A depth camera has to look past a gripper at what it picks up. The bracket is clamped between the robot's tool flange and the gripper. Datum: flange centre and face, z toward the gripper.

- Clamped by four M6 on a 50 mm circle. A 31.5 mm spigot, 7 mm long, passes through and must still enter the flange by 3 mm. A 6 mm pin passes at (0, 25).
- Camera: 90 x 38 x 32 mm, 120 g, centre at x = -42, z = -37; two M3, 45 mm apart, in its back at y = 84. It looks along z, with lenses from x = -76 to -8.
- Conduit holder: two M3 at x = 40, z = -20 and -40, on the far side. The conduit may tug with 50 N at y = 112.
- The wrist behind the flange is 90 mm across.
- Outdoors; 20 a year.

The camera sits beside the wrist, behind the flange's face, so the bracket has to go out and then back without crossing its view. A flat tongue leaves the clamped disc on the side away from the lenses and ends in a strip from x = 25 to 55. There it folds back through a right angle into a bar 22 mm high, which runs behind the camera to x = -73.

One laser-cut blank with one bend does it. 5052 folds well at the 4 mm radius used.

Sheet of 3 mm leaves 4 mm of the spigot in the flange. The conduit's tug governs the strength: 50 N x 76 mm over a 40 x 3 mm section gives 63 MPa, well under the sheet's yield.

The pin's hole is 6.6 mm, as wide as the screws', so that the pin aligns gripper and flange and the bracket can't disturb it. Powder coat protects the bracket, but in the clamped joint it would creep and let the M6 slacken. So both faces of the disc are masked before coating, out to 36 mm from its centre; bare 5052 stands the weather there. The gripper's adapter is painted, and its paint would creep likewise: its designer is asked to mask the face that meets the bracket, 70 mm across, and the 11 mm seats of the four screw heads.

The model, in build123d:

```python
"""Camera bracket. A tongue from under the gripper, folded back (toward -z) to a slim bar behind the camera."""

import math
from build123d import *

TOOL_PCD = 50
TOOL_RECESS = 31.5
BRACKET_T = 3
BRACKET_Y = 84
CLEAR = {2.5: 2.9, 3: 3.4, 4: 4.5, 5: 5.5, 6: 6.6, 8: 9}
HERE = [Location()]
CUT = Mode.SUBTRACT
X, Y, Z = Vector(1, 0, 0), Vector(0, 1, 0), Vector(0, 0, 1)


def frame(origin, z, x=None):
    return Location(Plane(origin=origin, z_dir=z, x_dir=x))


def on(place, places):
    return [place * p for p in places]


def lifted(places, height):
    return [p * Pos(0, 0, height) for p in places]


def grid(xs, ys, z=0):
    return [Pos(x, y, z) for x in xs for y in ys]


def both(size):
    return (-size, size)


def bolt_circle(count, pcd, z=0, start=None):
    first = 180 / count if start is None else start
    return [Rot(0, 0, first + k * 360 / count) * Pos(pcd / 2, 0, z) for k in range(count)]


CAMERA = frame((-42, BRACKET_Y, -37), -Y, X)
END_BLOCK = frame((40, BRACKET_Y + BRACKET_T, -30), Y, X)
CAMERA_SCREWS, END_SCREWS = grid(both(22.5), [0]), grid([0], both(10))


def rod(d, z0, z1, places=HERE, mode=Mode.ADD):
    with Locations(*lifted(places, (z0 + z1) / 2)):
        Cylinder(d / 2, abs(z1 - z0), mode=mode)


def bore(d, z0, z1, places=HERE):
    rod(d, z0, z1, places, CUT)


def folded(facets, parents, t, r, outward):
    """Bent sheet. facets: corners of its flat faces on the inside; each after the first is bent from the facet that parents names.
    The metal lies on the first facet's outward side; other edges that two facets share are left open for a weld."""
    facets = [[Vector(p) for p in f] for f in facets]
    sides = lambda f: list(zip(f, f[1:] + f[:1]))
    normal = lambda f: sum((a.cross(b) for a, b in sides(f)), Vector()).normalized()
    if normal(facets[0]).dot(outward) < 0:
        facets[0].reverse()
    for k, parent in enumerate(parents, 1):
        if any(side in sides(facets[parent]) for side in sides(facets[k])):
            facets[k].reverse()
    normals = [normal(f) for f in facets]
    back = [[0.3 * any((b, a) in sides(g) for g in facets) for a, b in sides(f)] for f in facets]
    bends = []
    for k, parent in enumerate(parents, 1):
        i, (a, b) = next((i, e) for i, e in enumerate(sides(facets[parent])) if e[::-1] in sides(facets[k]))
        j, along = sides(facets[k]).index((b, a)), (b - a).normalized()
        angle = math.atan2(normals[parent].cross(normals[k]).dot(along), normals[parent].dot(normals[k]))
        back[parent][i] = back[k][j] = (r if angle > 0 else r + t) * math.tan(abs(angle) / 2)
        bends.append((parent, i, k, j, along, angle))
    flats = []
    for f, n, set_back in zip(facets, normals, back):
        inward = [n.cross(b - a).normalized() for a, b in sides(f)]
        flats.append([])
        for i, p in enumerate(f):
            u, v, su, sv = inward[i - 1], inward[i], set_back[i - 1], set_back[i]
            c = u.dot(v)
            flats[-1].append(p + (u * (su - c * sv) + v * (sv - c * su)) / (1 - c * c))
    extrude(Face(Wire.make_polygon(flats[0])), amount=t, dir=normals[0])
    for parent, i, k, j, along, angle in bends:
        (a, b), (d, c), n = sides(flats[parent])[i], sides(flats[k])[j], normals[parent]
        a, b = a + along * max(0, (c - a).dot(along)), b + along * min(0, (d - b).dot(along))
        axis = Axis(a - n * r, along) if angle > 0 else Axis(a + n * (r + t), -along)
        revolve(Face(Wire.make_polygon([a, b, b + n * t, a + n * t])), axis, math.degrees(abs(angle)))
        extrude(Face(Wire.make_polygon(flats[k])), amount=t, dir=normals[k])


x, z, far = END_BLOCK.position.X, CAMERA.position.Z, CAMERA.position.X - 31
root = [(x - 15, BRACKET_Y, 0), (x + 15, BRACKET_Y, 0)]
tongue = [(x + 15, 52), (34, 6), (34, -14), (14, -34), (-14, -34), (-34, -14), (-34, 14), (-14, 34), (8, 36), (x - 15, 64)]
bar = [(x + 15, z - 11), (far, z - 11), (far, z + 11), (x - 23, z + 11), (x - 15, z + 19)]
# Powder-coated, but both faces of the disc are masked out to 36 from its centre, so that the M6 clamp bare metal.
with BuildPart() as bracket:
    folded([[*root, *((*p, 0) for p in tongue)], [*root, *((u, BRACKET_Y, w) for u, w in bar)]], [0], BRACKET_T, 4, Z)
    bore(TOOL_RECESS + 0.3, 0, BRACKET_T)
    bore(CLEAR[6], 0, BRACKET_T, [*bolt_circle(4, TOOL_PCD), Pos(0, TOOL_PCD / 2)])
    bore(CLEAR[3], -BRACKET_T, 0, on(CAMERA, CAMERA_SCREWS) + on(END_BLOCK, END_SCREWS))

result = bracket.part
```
